This part carries a rubber safety edge, 712 mm long, 38 mm deep and 25 mm high, behind a wheeled robot, and is bolted to four M8 threads in a vertical mounting plane, 133 and 157 mm each side of the centreline and 228 mm above the ground. The edge's outer face lies 189 mm behind that plane and its underside 161 mm above the ground; M5 screws from below hold it at the centreline and 300 mm to each side, 159 mm behind the plane, and its outer 22 mm must stay free to crush. The tyres begin 326 mm from the centreline and reach 128 mm behind the plane, and a push of 500 N may come horizontally anywhere along the edge, outdoors; 120 are needed a year.

One 8 mm S355 plate, cut by laser and bent once, replaces a welded frame. Two tabs, each 50 mm wide, stand against the mounting plane. They bend through an 18 mm inside radius into arms that run back to a bar along the safety edge.

The bar is only 16 mm deep, so that it passes 23 mm behind the tyres and still leaves the rubber its 22 mm. Slanting braces support it out to 274 mm from the centreline. The last 82 mm stand free: 500 × 82 / (8 × 16² / 6) = 120 MPa. Without the braces the free length would be 186 mm and the stress 272 MPa, too near the yield of 355.

A triangular window lightens each brace. The edge's M5 threads are tapped straight into the bar, in the middle of its depth. The M8 holes are 10 mm wide, which allows for the spread of welded mounts.

CAD program (build123d, mm):

```python
"""Rear bumper plate.
z = 0 is the ground and x = 0 the centreline; -y points to the robot's rear, and the mounting plane lies at y = -370."""

from build123d import *

CLEAR = {2: 2.4, 2.5: 2.9, 3: 3.4, 4: 4.5, 5: 5.5, 6: 6.6, 8: 9, 10: 11}
X, Y, Z = Vector(1, 0, 0), Vector(0, 1, 0), Vector(0, 0, 1)


def both_sides(points):
    """One half (x > 0) and its mirror image, in order round the outline."""
    return [*points, *[(-p[0], *p[1:]) for p in points[::-1]]]


WHEELBASE = 620
BUMPER_Y = -559
BUMPER_W = 38
BUMPER_TOP = 186
BUMPER_T = 8
REAR_BUMPER_HALF = 356
BUMPER_R = 18
BUMPER_SCREW_X = (133, 157)
BUMPER_SCREW_Z = 228
BUMPER_TAB = (120, 170, 244)
EDGE_SCREWS = (-300, 0, 300)
EDGE_LIP = 22
CHEEK_GAP = 52
CHEEK_T = 8


def aim(origin, z_dir, x_dir=None):
    """A place whose z axis points along z_dir."""
    return Plane(origin=origin, z_dir=z_dir, x_dir=x_dir or (Z if abs(Vector(z_dir).Z) < 0.9 else X)).location


def outline(corners, plane=Plane.XY):
    """A face from corners (x, y) or (x, y, radius)."""
    points = [c[:2] for c in corners]
    turns = sum(a[0] * b[1] - a[1] * b[0] for a, b in zip(points, points[1:] + points[:1]))
    with BuildSketch(plane) as face:
        Polygon(*(points if turns > 0 else points[::-1]), align=None)
        for corner in corners:
            if len(corner) > 2:
                fillet(face.vertices().sort_by_distance((*corner[:2], 0))[0], corner[2])
    return face.sketch


def folded(line, t, r, plane=Plane.XY):
    """The section of bent sheet: one face follows this line, the metal lies t thick on its left, and each bend has the inside radius r."""
    points = [Vector(p) for p in line]
    lefts = [Z.cross((b - a).normalized()) for a, b in zip(points, points[1:])]
    near, far = [], []
    for k, point in enumerate(points):
        a, b = lefts[max(k - 1, 0)], lefts[min(k, len(lefts) - 1)]
        other, turn = point + (a + b) * (t / (1 + a.dot(b))), a.cross(b).Z
        near.append((point.X, point.Y, *[r + t * (turn > 0)] * (abs(turn) > 1e-6)))
        far.append((other.X, other.Y, *[r + t * (turn < 0)] * (abs(turn) > 1e-6)))
    return outline(near + far[::-1], plane)


CHEEK_FACE = WHEELBASE / 2 + CHEEK_GAP + CHEEK_T
EDGE_SCREW_Y = BUMPER_Y + (EDGE_LIP + BUMPER_W) / 2
BUMPER_LINE = [(BUMPER_Y + EDGE_LIP, BUMPER_TOP - BUMPER_T), (-CHEEK_FACE, BUMPER_TOP - BUMPER_T), (-CHEEK_FACE, BUMPER_TAB[2])]  # y, z
half = REAR_BUMPER_HALF

back, (inner, outer, _) = BUMPER_Y + BUMPER_W, BUMPER_TAB
plan = both_sides([(half, BUMPER_Y), (half, back), (274, back, 5), (198, -477, 5), (outer, -445, 5), (outer, 0), (inner, 0), (inner, back, 4)])
with BuildPart() as plate:
    extrude(folded(BUMPER_LINE, BUMPER_T, BUMPER_R, Plane.YZ), half, both=True)
    extrude(outline(plan), BUMPER_TAB[2], mode=Mode.INTERSECT)
    for side in (1, -1):
        extrude(outline([(side * 166, back, 2), (side * 220, back, 2), (side * 166, back + 32, 2)]), BUMPER_TOP, mode=Mode.SUBTRACT)
    with Locations(*[aim((side * x, -CHEEK_FACE - BUMPER_T, BUMPER_SCREW_Z), -Y) for x in BUMPER_SCREW_X for side in (1, -1)]):
        Hole(CLEAR[8] / 2 + 0.5, BUMPER_T)
    with Locations(*[(x, EDGE_SCREW_Y, BUMPER_TOP) for x in EDGE_SCREWS]):
        Hole(5 / 2, BUMPER_T)

result = plate.part
```
